- Closes the service opening in the upright rear wall of an oil-filled gearbox, and carries its filler vent and oil sight glass.
- Datum: the opening's centre. The opening is 108 mm wide and 136 mm high.
- Ten M6 tapped holes in the wall: at 63 mm either side, 27 and 80 mm above and below; and on the centreline, 80 mm above and below.
- The flat wall round it is 144 mm wide and at least 200 mm high. A soft gasket lies between.
- Vent plug G3/8 with a 22 mm hexagon, above the oil. Sight glass G3/4 with a 32 mm hexagon, centred on the oil level, 10 mm below the datum. Both seal on their faces.
- No pressure inside. 600 a year.

With no pressure to hold, the pipe threads set the thickness. In 10 mm plate, less a 0.5 mm spot face, the G3/4 thread gets about five turns, so no welded bosses are needed.

A flat S235 plate can be laser cut complete with its screw holes; the two ports are then tapped and spot-faced. It is 142 x 178 mm with 9 mm corners, which leaves 8 mm from the side screws to the edge. The screw holes are 6.6 mm for M6.

The sight glass sits 10 mm below centre, on the oil level. The vent is 52 mm above centre, well clear of the oil. Their spot faces, 38 and 28 mm across, take the full hexagons and give the seals a clean surface on a plate that is otherwise painted.

CAD program (OpenSCAD, mm):

```openscad
// Rear cover.

$fn = 96;

G38 = 16.66;  // ISO 228 oil ports
G34 = 26.44;
COVER = [142, 178];
COVER_R = 9;
COVER_T = 10;
SCREW_HOLE = 6.6;
COVER_SCREWS = [
    for (x = [-63, 63], y = [-80, -27, 27, 80]) [x, y],
    [0, -80],
    [0, 80]
];
// heights from the opening's centre; y is up on the wall, z points outward
VENT_Y = 52;
GLASS_Y = -10;
VENT_SEAT = 28;
GLASS_SEAT = 38;
SEAT_DEPTH = 0.5;
eps = 0.01;

module rounded_rectangle(size, r) {
    offset(r = r)
        square([size[0] - 2 * r, size[1] - 2 * r], center = true);
}

module port(y, d, seat) {
    translate([0, y, -eps])
        cylinder(d = d, h = COVER_T + 2 * eps);
    translate([0, y, COVER_T - SEAT_DEPTH])
        cylinder(d = seat, h = SEAT_DEPTH + eps);
}

module cover() {
    difference() {
        linear_extrude(height = COVER_T)
            rounded_rectangle(COVER, COVER_R);
        for (p = COVER_SCREWS)
            translate([p[0], p[1], -eps])
                cylinder(d = SCREW_HOLE, h = COVER_T + 2 * eps);
        port(VENT_Y, G38, VENT_SEAT);
        port(GLASS_Y, G34, GLASS_SEAT);
    }
}

cover();
```
